- Connects one end of an AA cell (IEC R6) in a toy's battery bay to a soldered lead. It must suit either pole.
- Datum: x up from the bay's floor, depth from the end wall, width from the cell's axis, which lies at x 7.7.
- A full-length cell of 50.5 mm leaves 3.7 mm between its end and the wall.
- The floor is 1.7 mm thick and has a slot beside the wall, 6.1 x 1.1 mm. The lead is joined behind it.
- Ribs 6.5 mm apart flank the place. From x 9.7 to their tops at x 11.4 they are cut away for 1 mm next to the wall.
- The bay's cover is 17 mm above the floor.
- 0.9 A. The contact must stay put when cells are pushed in, pulled out or absent.
- Two in each toy: 200,000 a year.

Cells vary in length and get knocked, so the contact needs spring that lasts: hard 301 stainless strip, 0.2 mm thick. It is nickel plated, because bare stainless takes solder poorly. Stamping and bending make it in one pass.

A 6 mm wide plate lies on the end wall. At its top it folds back, and the tongue meets the cell near its axis. Its slope lets cells slide in from above, and a curled tip lets them out again without catching.

The program draws the tongue free, 5.2 mm off the wall. With its second bend at 78° it would stand only 4.0 mm off, squeeze a full-length cell by only 0.3 mm, and miss by 0.2 mm a cell 1 mm shorter, which leaves 4.2 mm at each end. So that bend is 67°, and the tongue squeezes the two by 1.5 and 1.0 mm. This counts on an equal tongue at the cell's other end: the designer of the bridge that joins the cells there is asked for 5.2 mm too.

Below, the plate splits into two legs and a tail. The legs pass the slot, flex inward by 0.35 mm and snap out behind the floor with their barbs. They are 0.9 mm wide and 11.4 mm long to the barb, which keeps that bend near 690 MPa, within what hard 301 stands. The tail between them has a 1 mm hole for the lead.

Two wings, 9 mm across in all, rest in the ribs' cut-outs. They stop the plate from sliding down with a cell and from tipping into the empty bay.

The part in CadQuery (millimetres):

```python
"""Battery contact. Its tongue is drawn free, as it is bent, not as a cell presses it."""

import math
import cadquery as cq

CONTACT_T = 0.2
CONTACT_W = 6
CONTACT_R = 0.8
CONTACT_BACK = 14.2
TAIL_L, TAIL_W, SOLDER_HOLE, LEG_ROOT, BARB_LEG, BRIDGE_BAR = 5.5, 3.1, -3.9, 9.6, 0.9, (10, 12.6)
CONTACT_WING = 4.5


def both(half):
    """An outline from its half: each point and its mirror image across the first axis."""
    return [*half, *[(x, -y) for x, y in reversed(half)]]


def chord(r, angle, heading):
    """The step from one end of an arc to the other, its chord lying along heading."""
    length = 2 * r * math.sin(math.radians(angle / 2))
    return length * math.cos(math.radians(heading)), length * math.sin(math.radians(heading))


def strip(start, heading, runs, t, r):
    """The section of a bent strip: it runs straight, then bends left by an angle, and so on."""
    section = cq.Workplane("XZ").moveTo(*start)
    # out along the outside of the bends
    for length, angle in runs:
        section = section.polarLine(length, heading)
        if angle:
            section = section.tangentArcPoint(chord(r + t, angle, heading + angle / 2))
        heading += angle
    section = section.polarLine(t, heading + 90)
    # and back along the inside
    for length, angle in reversed(runs):
        if angle:
            section = section.tangentArcPoint(chord(r, angle, heading - angle / 2 + 180))
        heading -= angle
        section = section.polarLine(length, heading + 180)
    return section.close()


TONGUE = [(TAIL_L + CONTACT_BACK, 90), (0.6, 67), (6.6, 45), (1.3, 0)]  # stands 5.2 off the wall


def contact_outline():
    """One contact in the flat: the plate, two springy legs whose barbs catch behind the bay's floor, and the solder tail between them."""
    edge, barb = -CONTACT_W / 2, -1.8
    half = [
        (30, edge),
        (barb, edge),
        (barb, edge - 0.4),
        (barb - 1.8, edge + 0.3),
        (barb - 1.8, edge + BARB_LEG),
        (LEG_ROOT, edge + BARB_LEG),
        (LEG_ROOT, -TAIL_W / 2),
        (-TAIL_L, -TAIL_W / 2),
    ]
    return both(half)


bent = strip((-TAIL_L, 0), 0, TONGUE, CONTACT_T, CONTACT_R).extrude(CONTACT_W, both=True)

# the plate with its legs and tail, up to the end of the first bend
flat = cq.Workplane("XY", origin=(0, 0, -1)).polyline(contact_outline()).close().extrude(2)
plate = bent.intersect(flat)

# the tongue above it
above = cq.Workplane("XY", origin=(0, 0, 1)).box(20, CONTACT_W, 5, centered=(False, True, False))
tongue = bent.intersect(above)

bridge = cq.Workplane("XY", origin=(BRIDGE_BAR[0], 0, 0)).box(
    BRIDGE_BAR[1] - BRIDGE_BAR[0], 2 * CONTACT_WING, CONTACT_T, centered=(False, True, False)
)
solder_hole = cq.Workplane("XY", origin=(SOLDER_HOLE, 0, 0)).circle(0.5).extrude(CONTACT_T)

result = plate.union(tongue).union(bridge).cut(solder_hole)
```
